- Supports two nested compression springs that close a gripper's jaw, and lets them be handled as one captive unit.
- Datum: the seat floor in the end plate, a 24 mm bore 5 mm deep.
- Springs: outer 23.2 mm outside; inner 13.4 mm inside and 215 mm free. They start 1 mm above the datum and push 258 N at 127.5 mm and 381 N at 87.5 mm.
- Opposite seat: its far end lies 129.5 mm from the datum with the jaw closed and 89.5 mm with it open. It is 10 mm long, with a stem inside the springs.
- A shoulder screw, 5 × 50 mm with a head 9 mm across and 4 mm high, is fixed in that seat and points back to this part. It must stop the unit at 132 mm when free, against about 250 N.
- Compressed air, lightly greased. Quantity: 1,000 a year.

A spring 215 mm long and about 15 mm across buckles unless something stands inside it. This part is therefore a long stem on a flange, turned from free-cutting steel, since the loads are a few hundred newtons.

The 23.6 mm flange centres in the 24 mm seat and carries both springs on 1 mm of thickness. The 12.6 mm stem leaves 0.4 mm all round inside the inner spring, and its nose is tapered so that the coils slide on.

Length follows from the open jaw: 89.5 − 10 = 79.5 mm is free, and 77 mm leaves a gap of 2.5 mm.

The stem is bored 9.5 mm from the flange for the screw's head. The bore ends at 72 mm, because 132 − 10 − 50 = 72 is where the head must stop the free unit. A 5 mm thick end with a 5.5 mm eye takes that pull. As the jaw opens, the head runs back down the bore.

CAD program (CadQuery, mm):

```python
"""Spring guide."""

import cadquery as cq

LEAD_IN = 0.3
STROKE = 40
LENGTH = 137
END = LENGTH / 2
CARTRIDGE_DEPTH = 8  # from the end plate's inner face to the seat floor: a chamber of 3, then the seat's 5
POCKET_FLOOR = 33
CARTRIDGE_L = CARTRIDGE_DEPTH + END + STROKE / 2 + POCKET_FLOOR
FLANGE_D, FLANGE_T, STEM_D, STEM_NOSE, STEM_ROOT = 23.6, 1, 12.6, 0.8, 0.4
CAGE_L = 50
CAGE_PLAY = 2.5
SPRING_SEAT_L, GUIDE_BORE_D, GUIDE_EYE_D, GUIDE_EYE_L = 10, 9.5, 5.5, 5
GUIDE_BORE_DEPTH = CARTRIDGE_L - SPRING_SEAT_L - CAGE_L + CAGE_PLAY
GUIDE_L = GUIDE_BORE_DEPTH + GUIDE_EYE_L


def flanged_stem(length):
    """What the springs stand on and round, at each end of a cartridge."""
    flange, stem = FLANGE_D / 2, STEM_D / 2
    return (
        cq.Workplane("XZ")
        .lineTo(flange - LEAD_IN, 0)
        .lineTo(flange, LEAD_IN)
        .lineTo(flange, FLANGE_T)
        .lineTo(stem + STEM_ROOT, FLANGE_T)
        .tangentArcPoint((stem, FLANGE_T + STEM_ROOT), relative=False)
        .lineTo(stem, length - 2 * STEM_NOSE)
        .lineTo(stem - STEM_NOSE, length)
        .lineTo(0, length)
        .close()
        .revolve(360, (0, 0, 0), (0, 1, 0))
    )


guide = (
    flanged_stem(GUIDE_L)
    .faces("<Z")
    .workplane(origin=(0, 0, 0))
    .cboreHole(GUIDE_EYE_D, GUIDE_BORE_D, GUIDE_BORE_DEPTH)
    .faces("<Z")
    .edges(cq.selectors.RadiusNthSelector(0))
    .chamfer(LEAD_IN)
)

result = guide
```
